- Joins a gearmotor to the rear of a robot's hip housing, on one axis.
- Gearmotor: 42 mm in diameter, 137 mm long, 758 g. Its face has a centring boss 25 mm across and 2 mm high, and four M4 threads 7 mm deep on a 35 mm circle, on the diagonals. Its 12 mm shaft is 28 mm long.
- Housing: a flat face, 45 mm wide, with M4 threads 18 mm to either side of the axis and 18 mm above and below it. A hollow shaft, 23 mm across, stands 2 mm out of it and turns. The motor's shaft must enter it by at least 20 mm.
- Torque: 22 N m peak, both ways.
- The motor must come off without opening the housing.
- Eight a year.

The gearmotor's threads face the housing, so its screws can't be reached once the two are together. A plate between them solves this. It is first screwed to the motor from the front, with countersunk M4 heads that lie flush, and then to the housing from behind.

The two hole patterns just fit. Behind the plate, the 7 mm heads of the outer screws pass the 42 mm gearhead by about 1 mm. In front, the countersinks stay 1.2 mm clear of the outer holes.

At 5 mm thick the plate hides the countersunk heads and lets M4 x 10 screws reach 5 mm into the motor's 7 mm threads. The motor shaft still enters the hollow one by 25 mm. At 22 N m each motor screw carries 22 / 0.0175 / 4 = 314 N across, which 6061 bears easily.

The outline, 46 mm square, is laser-cut. Only the 25 mm bore is reamed, because it centres the motor. The turning shaft's end runs in the same bore with 1 mm to spare all round.

The part in CadQuery (millimetres):

```python
"""Roll motor plate. z runs forward along the motor's axis; z = 0 is the front face, which lies on the housing, and the motor sits on the rear one."""

import cadquery as cq

CLEARANCE = {2: 2.4, 2.5: 2.9, 3: 3.4, 4: 4.5}
MOTOR_42 = {"pilot": 25, "circle": 35, "screw": 4}
ROLL_FLANGE = 45
ROLL_SCREW = 18
ROLL_PLATE_T = 5


plate = (
    cq.Workplane("XY")
    .rect(ROLL_FLANGE + 1, ROLL_FLANGE + 1)
    .extrude(-ROLL_PLATE_T)
    .edges("|Z")
    .fillet(5)
    .faces(">Z")
    .workplane(origin=(0, 0, 0))
    .hole(MOTOR_42["pilot"])
    # A clearance hole countersunk for ISO 10642.
    .polarArray(MOTOR_42["circle"] / 2, 45, 360, 4)
    .cskHole(CLEARANCE[MOTOR_42["screw"]], 2.24 * MOTOR_42["screw"], 90)
    .rarray(2 * ROLL_SCREW, 2 * ROLL_SCREW, 2, 2)
    .hole(CLEARANCE[4])
)

result = plate
```
